Design the housing that joins a V16 diesel to its alternator. Distances run from the engine's flywheel housing face toward the alternator.

- **Engine, at 0:** SAE 0, recess 647.7 mm, sixteen M12 x 40 bolts on 679.5 mm, put in from the alternator's side.
- **Alternator frame, at 330 mm:** ring 1,090 mm outside, bore 920 mm, eight M16 on 1,045 mm. A baffle stands in the bore, 7 mm behind the ring's face.
- **Inside:** a fan 840 mm across turns between 180 and 333 mm and throws out about 2.5 m³/s, by estimate. The rotor's coupling discs, 571.5 mm across, are already on when the housing goes over them. Their six M16 bolts to the flywheel are tightened afterwards.
- **Outside:** two rolled screens with four M8 screws cover the air outlets.

The rotor has only one bearing, at its far end, so shaft and crankshaft must line up within 0.1 mm. Rated torque is 11,080 N m. We build 60 a year.

Two flanges of different size, a drum and air outlets in one stiff piece suit a sand casting at 60 a year. I use grey iron GJL-300 with 18 mm walls, and turn both flanges with their spigots. The spigots, 647.6 and 919.9 mm, have 0.1 mm of play in their recesses. Each joint can therefore sit 0.05 mm off centre, and both together 0.1 mm: all that is allowed, with nothing left for errors of turning. So the housing must go onto the engine first, and its rear spigot be centred on the crankshaft, with a dial gauge on the flywheel, before the sixteen bolts are tightened. Then the alternator slides in, discs first. Only the frame's joint is left, with 0.05 mm, and the other 0.05 mm is free for errors. Once the alternator is on, no gauge can sweep round the frame from the crankshaft: the spigot and the fan hide its bore, and the drum's bars are in the way outside.

The drum is 904 mm inside, 32 mm clear of the fan all round. Eight windows, 270 x 170 mm, let the air out and let a spanner in to the disc bolts. The bars between them are at least 81 mm wide. Rated torque puts 11,080 / 0.461 / 8 = 3.0 kN on each, and 3,000 x 85 / (18 x 81² / 6) = 13 MPa. Four bars are tapped M8 for the screens.

A neck of 604 mm bore passes the discs with 16 mm a side. Behind the engine flange it leaves 55 mm, enough for an M12 x 40 bolt, 47.5 mm with its head.

The model, in OpenSCAD:

```openscad
// Adaptor. Its spigot and flange are SAE 0; the cooling air leaves by its windows.
// x = 0 is the engine's flywheel housing face, and the alternator lies toward -x.

$fn = 96;
eps = 0.01;

function span(limits) = limits[1] - limits[0];
function middle(limits) = (limits[0] + limits[1]) / 2;
function above(limits, foot) = [limits[0] - foot, limits[1] - foot];
function row(first, pitch, count) = [for (k = [0 : count - 1]) first + k * pitch];

// Points on a circle, astride the centre lines.
function bolt_circle(diameter, count) =
    [for (a = row(180 / count, 360 / count, count)) diameter / 2 * [cos(a), sin(a)]];

CLEAR = [[5, 5.5], [6, 6.6], [8, 9], [10, 11], [12, 13.5], [16, 17.5], [20, 22], [24, 26]];
CAST_FILLET = 6;

// SAE J617 housing 0
SAE_PILOT = 647.7;
SAE_OUTSIDE = 711;
SAE_BOLTS = bolt_circle(679.5, 16);
SAE_BOLT = 12;

SHELL_X = [-1560, -360];
RING_D = 1090;
RING_BORE = 920;
RING_THICK = 30;
RING_BOLTS = bolt_circle(1045, 8);
RING_BOLT = 16;
RING_FLANGE = 25;

ADAPTOR_R = 470;
ADAPTOR_WALL = 18;
ADAPTOR_WINDOW_X = [-285, -115];
SAE_FLANGE = 20;
SPIGOT = 6;

SCREEN_X = [-294, -104];
SCREEN_THICK = 1.5;
SCREEN_SCREWS = [-67.5, 67.5];

back = SHELL_X[1] + RING_THICK;
inner = ADAPTOR_R - ADAPTOR_WALL;

// The plane at x; a sketch on it has y and z, and it looks toward +x.
module across(x) {
    translate([x, 0, 0]) rotate([90, 0, 90]) children();
}

module holes(points, diameter, depth) {
    for (p = points)
        translate([p[0], p[1], min(0, depth) - eps])
            cylinder(d = diameter, h = abs(depth) + 2 * eps);
}

function xy(p) = [p[0], p[1]];
function unit(v) = v / norm(v);

// Quarter arc of radius r in the square corner p, from the side of u to the side of v.
function arc(p, u, v, r, steps = 24) =
    [for (k = [0 : steps])
        let (t = 90 * k / steps)
        p + r * (u * (1 - sin(t)) + v * (1 - cos(t)))];

function rounded(points) =
    let (n = len(points))
    [for (i = [0 : n - 1])
        let (p = xy(points[i]),
             u = unit(xy(points[(i + n - 1) % n]) - p),
             v = unit(xy(points[(i + 1) % n]) - p))
        each (len(points[i]) > 2 ? arc(p, u, v, points[i][2]) : [p])];

// Revolves points [radius, height above the plane]; a third number rounds that square corner.
module turned(profile) {
    rotate_extrude($fn = 360) polygon(rounded(profile));
}

// Touches the outside of the screen, at an angle about x from the top.
module screen_plane(angle) {
    rotate([angle, 0, 0]) translate([0, 0, ADAPTOR_R + SCREEN_THICK]) children();
}

difference() {
    across(0) turned([
        [inner, back - SPIGOT],
        [RING_BORE / 2 - 1, back - SPIGOT],
        [RING_BORE / 2 - 0.05, back - SPIGOT + 1],
        [RING_BORE / 2 - 0.05, back],
        [RING_D / 2, back],
        [RING_D / 2, back + RING_FLANGE],
        [ADAPTOR_R, back + RING_FLANGE, CAST_FILLET],
        [ADAPTOR_R, -75, ADAPTOR_WALL + CAST_FILLET],
        [320, -75, CAST_FILLET],
        [320, -SAE_FLANGE, CAST_FILLET],
        [SAE_OUTSIDE / 2, -SAE_FLANGE],
        [SAE_OUTSIDE / 2, 0],
        [SAE_PILOT / 2 - 0.05, 0],
        [SAE_PILOT / 2 - 0.05, SPIGOT - 1],
        [SAE_PILOT / 2 - 1, SPIGOT],
        [302, SPIGOT],
        [302, -93, ADAPTOR_WALL + CAST_FILLET],
        [inner, -93, CAST_FILLET]
    ]);

    across(ADAPTOR_WINDOW_X[0])
        linear_extrude(span(ADAPTOR_WINDOW_X))
            for (a = row(0, 45, 8))
                rotate(a) translate([ADAPTOR_R - 20, 0]) square([70, 270], center = true);

    across(back) holes(RING_BOLTS, lookup(RING_BOLT, CLEAR), RING_FLANGE);
    across(0) holes(SAE_BOLTS, lookup(SAE_BOLT, CLEAR), -SAE_FLANGE);

    for (angle = concat(above(SCREEN_SCREWS, 90), above(SCREEN_SCREWS, -90)))
        screen_plane(angle) holes([[middle(SCREEN_X), 0]], 8, -ADAPTOR_WALL - 4);
}
```
